Sixteen block magnets, 10 x 9 x 3 mm, must be held on the rotor of a slotless ring motor that gives 0.4 N m at peak and turns at up to 200 rpm. Taking the underside of the scale carrier above as datum, the carrier is 2.5 mm thick with a 43 mm bore, and the disk over it has the same bore, free for 3.5 mm, with four M2.5 threads on a 49 mm circle. The fixed winding has a 64.8 mm bore from 1.3 to 11.7 mm below the datum, and a cover with a 43.5 mm hole follows down to 14.7 mm; dry air must escape through that hole, and a 40 mm beam passage stays clear. The yearly run is 150.

The yoke closes the magnets' flux path, so it is mild steel, turned from tube, with flats and screw holes milled and a nickel coat against rust.

Sixteen flats, 57 mm across, are each 57 x tan 11.25° = 11.3 mm wide and seat a 10 mm magnet. The magnets' outer corners then turn at 31.9 mm radius, 0.5 mm inside the winding. A 60 mm collar, 2.1 mm high, stops them at the right height. The glue has little to do: 0.4 / 0.0285 = 14 N is shared by sixteen magnets.

A 42.93 mm spigot, 5.7 mm long, goes through the carrier and 3.2 mm into the disk, and so centres carrier and yoke on the disk. The screw heads sit deep in counterbores, with 3 mm of steel above them. At the bottom a 42.5 mm lip runs in the cover's hole with a 0.5 mm gap, through which the air blows out and keeps dust away.

The model, in FreeCAD:

```python
"""Magnet yoke. Its seat on the scale carrier is at z = 0; its spigot centres the carrier and enters the thrust disk."""

import math
import FreeCAD as App
import Part
from FreeCAD import Vector

M2_5_CLEAR = 2.9
EDGE = 0.3  # broken edges and lead-ins
LEAD_IN = 0.5  # on spigots
M2_5_CBORE_D = 5
APERTURE_D = 40
PILOT_D = 43
PILOT_L = 3
PILOT_DEPTH = PILOT_L + 0.3
DISK_H = 6.5
CARRIER_HUB_T = 2.5
POLES = 16
MAGNET_H = 9
YOKE_FLATS, YOKE_COLLAR_D, YOKE_COLLAR_H = 57, 60, 2.1
YOKE_H = MAGNET_H + YOKE_COLLAR_H
YOKE_SPIGOT_D, YOKE_SPIGOT_L = PILOT_D - 0.07, CARRIER_HUB_T + DISK_H - PILOT_DEPTH  # with room for the nickel
YOKE_LIP_D, YOKE_LIP_L = 42.5, 3.1  # runs in the cover's hole
YOKE_SCREWS, YOKE_SCREW_R, YOKE_GRIP = 4, 24.5, 3


def ring_of(radius, count, angle=0):
    """Places evenly spaced on a circle."""
    turns = [math.radians(angle + 360 * k / count) for k in range(count)]
    return [(radius * math.cos(t), radius * math.sin(t)) for t in turns]


def half_section(points):
    """The face of a round piece, from (radius, z) points."""
    corners = [Vector(r, 0, z) for r, z in points]
    return Part.Face(Part.makePolygon(corners + corners[:1]))


bore, spigot, collar, lip, end = APERTURE_D / 2, YOKE_SPIGOT_D / 2, YOKE_COLLAR_D / 2, YOKE_LIP_D / 2, -YOKE_H - YOKE_LIP_L
yoke = half_section([
    (bore, YOKE_SPIGOT_L), (spigot - LEAD_IN, YOKE_SPIGOT_L), (spigot, YOKE_SPIGOT_L - LEAD_IN), (spigot, 0), (collar - EDGE, 0), (collar, -EDGE),
    (collar, -YOKE_H), (lip, -YOKE_H), (lip, end + EDGE), (lip - EDGE, end), (bore + EDGE, end), (bore, end + EDGE)]).revolve(Vector(0, 0, 0), Vector(0, 0, 1), 360)

# one flat for each magnet, up to the collar that sets their height
corner_r = YOKE_FLATS / 2 / math.cos(math.pi / POLES)
corners = [Vector(x, y, -YOKE_H) for x, y in ring_of(corner_r, POLES, 180 / POLES)]
prism = Part.Face(Part.makePolygon(corners + corners[:1])).extrude(Vector(0, 0, MAGNET_H))
around = Part.makeCylinder(collar + 1, MAGNET_H, Vector(0, 0, -YOKE_H)).cut(prism)
yoke = yoke.cut(around)

for x, y in ring_of(YOKE_SCREW_R, YOKE_SCREWS):
    base = Vector(x, y, -YOKE_H)
    yoke = yoke.cut(Part.makeCylinder(M2_5_CBORE_D / 2, YOKE_H - YOKE_GRIP, base))
    yoke = yoke.cut(Part.makeCylinder(M2_5_CLEAR / 2, YOKE_H, base))

result = yoke.removeSplitter()
Part.show(result)
```
